A conveyor's linkage ends slide in upright slots, and friction there holds the bed at its length. This part runs in the slot; 20,000 a year. Datum: the outer end of a steel pivot head, with the stack building outward from it.

- In order: nylon washer 0.6 mm, steel plate 2.5 mm before painting with a slot 7.4 mm wide, nylon washer 1.6 mm, then a wave washer giving 50 N when squeezed from 1.0 mm to 0.8 mm less the paint on the plate's two faces.
- All washers have a 7.2 mm bore and are 14 mm across.
- An M5 bolt holds the stack to the pivot and is tightened fully, about 3 N m. The friction must not depend on how hard.
- Travel 73 mm, side force about 100 N. Indoors, with sawdust.

If the bolt squeezed the washers directly, friction would change with every fitter. So the bush is a solid stop: its small end sits on the pivot head and the bolt clamps it there. Its length under the flange is 0.6 + 2.5 + 1.6 + 0.8 = 5.5 mm. With about 0.07 mm of paint on each face of the plate, that leaves the wave washer 0.8 - 0.14 = 0.66 mm, its 50 N height, however tight the bolt is.

The body is 7 mm in diameter, to pass through the washers and run in the 7.4 mm slot. The flange, 14 mm across and 1 mm thick, covers the wave washer. The bore is 5.3 mm for the bolt.

The wall has 16.4 mm² to carry the bolt's 3,000 N, or 183 MPa. That rules out a plastic bush. C10C steel is cold-headed and pierced in one piece with its flange, tumbled and zinc-plated.

The part in FreeCAD (millimetres):

```python
"""Slider bush. Its small end, on z = 0, is bolted tight on a rivet's head."""

import FreeCAD as App
import Part
from FreeCAD import Vector

PLATE_T = 2.5
RIVET_BORE = 5.3
BUSH_D, BUSH_FLANGE, BUSH_FLANGE_T = 7, 14, 1  # runs in the slot
PAD_T = 0.6
OUTER_PAD_T = 1.6
WAVE_HIGH = 0.8
BUSH_LENGTH = PAD_T + PLATE_T + OUTER_PAD_T + WAVE_HIGH

body = Part.makeCylinder(BUSH_D / 2, BUSH_LENGTH)
flange = Part.makeCylinder(BUSH_FLANGE / 2, BUSH_FLANGE_T, Vector(0, 0, BUSH_LENGTH))
bore = Part.makeCylinder(RIVET_BORE / 2, BUSH_LENGTH + BUSH_FLANGE_T + 2, Vector(0, 0, -1))
bush = body.fuse(flange).cut(bore).removeSplitter()

result = bush
Part.show(result)
```
